- Front skin of a round floor robot (4.2 kg, 0.3 m/s): takes knocks from ahead and aside and passes them to two switches.
- Datum: floor and body centre; y aft, mm.
- Behind it: a wall of radius 167 about y 4, cut flat at x ±164. Travel 4 back; V-slots in the strip also let it go aside, by about 0.6 of its way back, so 2.4 at most.
- Top: slides between a ledge at z 80.7, which starts at radius 155, and a plate at z 84 of radius 161.5.
- Bottom: a sliding strip, top at z 18.85, with eight 2.2 screws at radius 170, at 9.3, 27.3, 45 and 86 degrees each side of ahead.
- Springs: 6 outside, at x ±18, z 30, from y -155 to -169.5.
- Switches at (±44, -142), turned 30 degrees outward, levers at z 36.3 to 39.5; fully pressed 6.15 ahead of that point.
- Sensor window: 1.6 thick, z 44 to 62, out to x ±165; sensors look through its middle and its right end.
- 50,000 a year.

A knock carries 0.5 x 4.2 x 0.3² = 0.19 J. Stopped in 4 mm, that is 47 N on average, so the skin has to be tough: ABS, injection moulded, 3 mm thick.

Its outer radius is 175 mm. Pushed home, it is concentric with the wall behind; the skin clears that by 5 mm and the screw bosses by 0.4 mm. That holds straight back only. In a knock from the side the bosses at 45 degrees meet the wall at 1.7 mm aside and 2.8 mm back, 0.7 mm short of the 2.4 that the slots allow; those at 86 degrees face the wall's flats, over 3 mm away, and stay clear. They must stay as the stop there: the near switch has by then been pushed 2.8 x cos 30° + 1.7 x sin 30° = 3.3 mm, against 4 x cos 30° = 3.5 mm when fully pressed from ahead, so it trips; the whole 2.4 aside would push it 4.7 mm and crush it. The top turns inward as a lip, 2.3 mm thick at its edge, which runs 0.75 mm above the ledge and 0.25 mm below the plate. The lip ends at radius 159.5, so the plate covers it by 2 mm at rest, and 0.5 mm is left at the ledge's root after full travel.

The window lies flush in a 1.6 mm recess. The 1.4 mm of wall behind it is opened only in the middle and near both ends. Two ribs reach back to the switches and end on planes turned by 30 degrees, so they meet the levers squarely.

The mould draws forward, which frees ribs, spring spigots and recess. Only the screw holes need a slide, from below.

CAD program (FreeCAD, mm):

```python
"""Bumper. Its strip holds it at the deck, and its lip at the top of the shell."""

import math
import FreeCAD as App
import Part
from FreeCAD import Vector

DRAFT = 0.6
BUMPER_R = 175
TOP_Z = 84
FRONT_R, LEDGE_R, LEDGE_Z = 167, 155, 80.7  # the wall behind the bumper, and its ledge for the bumper's lip
SMALL_PILOT = 1.75
BUMPER_T = 3
BUMPER_TRAVEL = 4
BUMPER_LIP_R, BUMPER_LIP_Z = LEDGE_R + BUMPER_TRAVEL + 0.5, (LEDGE_Z + 0.75, TOP_Z - 0.25)  # the lip slides between the ledge and the face plate
STRIP_Z = 16.85
STRIP_T = 2
STRIP_IN_R = 163
STRIP_SCREW_R, STRIP_SCREW_ANGLES = 170, (9.3, 27.3, 45, 86)  # from straight ahead, each side
WINDOW_Z, WINDOW_HALF, WINDOW_T = (44, 62), 165, 1.6
BUMP_SPRING_X, BUMP_SPRING_Z, BUMP_SPRING_Y = 18, 30, (-169.5, -155)
BUMP_SWITCH, BUMP_ANGLE = (44, -142, 35), 30  # each switch faces outward, so that a knock from its side trips it too
BUMP_RIB = (BUMP_SWITCH[0] - 4, BUMP_SWITCH[0] + 2.4, BUMP_SWITCH[2] + 1.6, BUMP_SWITCH[2] + 4.2)  # it presses the switch's lever (x, z)
SWITCH_PRESSED = 6.15


def polar(r, degrees, centre=(0, 0)):
    return centre[0] + r * math.cos(math.radians(degrees)), centre[1] + r * math.sin(math.radians(degrees))


def both(points):
    """The points and their twins on the other side of the robot."""
    return [(s * x, y) for s in (1, -1) for x, y in points]


def outline(*corners, y=0):
    """A closed wire through (x, z) corners at y; a third number at a corner rounds it."""
    points = [Vector(c[0], y, c[1]) for c in corners]
    starts, ends, arcs = [], [], []
    for i, corner in enumerate(corners):
        p = points[i]
        r = corner[2] if len(corner) == 3 else 0
        if r:
            a = (points[i - 1] - p).normalize()
            b = (points[(i + 1) % len(points)] - p).normalize()
            half = a.getAngle(b) / 2
            start, end = p + a * (r / math.tan(half)), p + b * (r / math.tan(half))
            middle = p + (a + b).normalize() * (r / math.sin(half) - r)
            arcs.append(Part.Arc(start, middle, end).toShape())
        else:
            start = end = p
            arcs.append(None)
        starts.append(start)
        ends.append(end)
    edges = []
    for i, arc in enumerate(arcs):
        edges.append(Part.LineSegment(ends[i - 1], starts[i]).toShape())
        if arc:
            edges.append(arc)
    return Part.Wire(edges)


def rect(x0, x1, z0, z1, y, r=0):
    return outline((x0, z0, r), (x1, z0, r), (x1, z1, r), (x0, z1, r), y=y)


def boss(x0, x1, z0, z1, y0, y1, r=0):
    """A block from y0 to y1; it narrows on the way by the draft. r rounds its corners at y0."""
    x0, x1 = sorted((x0, x1))
    d = abs(y1 - y0) * math.tan(math.radians(DRAFT))
    return Part.makeLoft([
        rect(x0, x1, z0, z1, y0, r),
        rect(x0 + d, x1 - d, z0 + d, z1 - d, y1, r - d if r else 0),
    ], True, True)


def round_boss(d, x, z, y0, y1):
    """A round boss from y0 back to y1, with the same draft."""
    end_r = d / 2 - (y1 - y0) * math.tan(math.radians(DRAFT))
    return Part.makeCone(d / 2, end_r, y1 - y0, Vector(x, y0, z), Vector(0, 1, 0))


def plate(points, z0, z1):
    corners = [Vector(x, y, z0) for x, y in points]
    return Part.Face(Part.makePolygon(corners + corners[:1])).extrude(Vector(0, 0, z1 - z0))


def turned(*profile):
    """Revolves (radius, z) corners about an upright axis."""
    return Part.Face(outline(*profile)).revolve(Vector(0, 0, 0), Vector(0, 0, 1), 360)


BUMP_SEATS = [
    App.Placement(Vector(s * BUMP_SWITCH[0], BUMP_SWITCH[1], 0), App.Rotation(Vector(0, 0, 1), s * BUMP_ANGLE))
    for s in (1, -1)
]  # in plan: x along the switch, -y toward its lever
STRIP_SCREWS = both([polar(STRIP_SCREW_R, a - 90) for a in STRIP_SCREW_ANGLES])


def bumper_end(y=-1.2):
    """What lies ahead of the bumper's slanted ends."""
    return [(180, -190), (180, y), (BUMPER_R - 2.6, y), (STRIP_IN_R, y - 6), (-STRIP_IN_R, y - 6), (2.6 - BUMPER_R, y), (-180, y), (-180, -190)]


def window_sector(extra=0):
    """Between the window's two ends, which lie square to the bumper's face."""
    x, y = 2 * WINDOW_HALF, -2 * math.sqrt(BUMPER_R ** 2 - WINDOW_HALF ** 2)
    return [(0, extra), (x, y + extra), (0, -3 * BUMPER_R), (-x, y + extra)]


foot, inner, (under, top) = STRIP_Z + STRIP_T, BUMPER_R - BUMPER_T, BUMPER_LIP_Z
p = turned((inner, foot), (BUMPER_R, foot), (BUMPER_R, top - 1.2, 6), (BUMPER_LIP_R, top), (BUMPER_LIP_R, under), (inner, under - 1, 3.4))
p = p.common(plate(bumper_end(), foot, TOP_Z))

# recess for the window, and the openings behind it
recess = turned((BUMPER_R - WINDOW_T, WINDOW_Z[0]), (BUMPER_R + 1, WINDOW_Z[0] - 0.6), (BUMPER_R + 1, WINDOW_Z[1] + 0.6), (BUMPER_R - WINDOW_T, WINDOW_Z[1]))
p = p.cut(recess.common(plate(window_sector(0.3), foot, TOP_Z)))
for x0, x1 in ((-40, 40), (-156, -136), (136, 156)):
    p = p.cut(boss(x0, x1, WINDOW_Z[0] + 2.5, WINDOW_Z[1] - 2.5, -176, -60, 2))

# screw bosses, which clear the shell's wall straight back, while those at 45 degrees stop a knock from the side; spring spigots, and the ribs that press the switches
inside = []
wall = Part.makeCylinder(FRONT_R + 0.4, 8, Vector(0, 0, foot))
for x, y in STRIP_SCREWS:
    reach, outward = (32, 3.3) if abs(y) < 20 else (8, 2.3)  # the two at the ends run along the wall, and merge with it
    block = boss(x - math.copysign(2.3, x), x + math.copysign(outward, x), foot, foot + 7, y - reach, y + 3.5)
    inside.append(block.cut(wall))
x0, x1, z0, z1 = BUMP_RIB
for s, place in zip((1, -1), BUMP_SEATS):
    inside.append(round_boss(7.5, s * BUMP_SPRING_X, BUMP_SPRING_Z, -174, BUMP_SPRING_Y[0]))
    inside.append(round_boss(4, s * BUMP_SPRING_X, BUMP_SPRING_Z, BUMP_SPRING_Y[0], BUMP_SPRING_Y[0] + 2.5))
    # each rib ends parallel to its switch
    switch = Part.makeBox(24, SWITCH_PRESSED + 8, z1 - z0, Vector(-12, -SWITCH_PRESSED, z0))
    switch = switch.transformed(place.toMatrix()).translated(Vector(0, -BUMPER_TRAVEL, 0))
    inside.append(boss(s * x0, s * x1, z0, z1, -170, BUMP_SWITCH[1]).cut(switch))
inside = inside[0].multiFuse(inside[1:])
inside = inside.common(Part.makeCylinder(inner + 0.5, TOP_Z - foot, Vector(0, 0, foot)))
p = p.fuse(inside).removeSplitter()

for x, y in STRIP_SCREWS:
    p = p.cut(Part.makeCylinder(SMALL_PILOT / 2, 5.4, Vector(x, y, foot)))

result = p.removeSplitter()
Part.show(result)
```
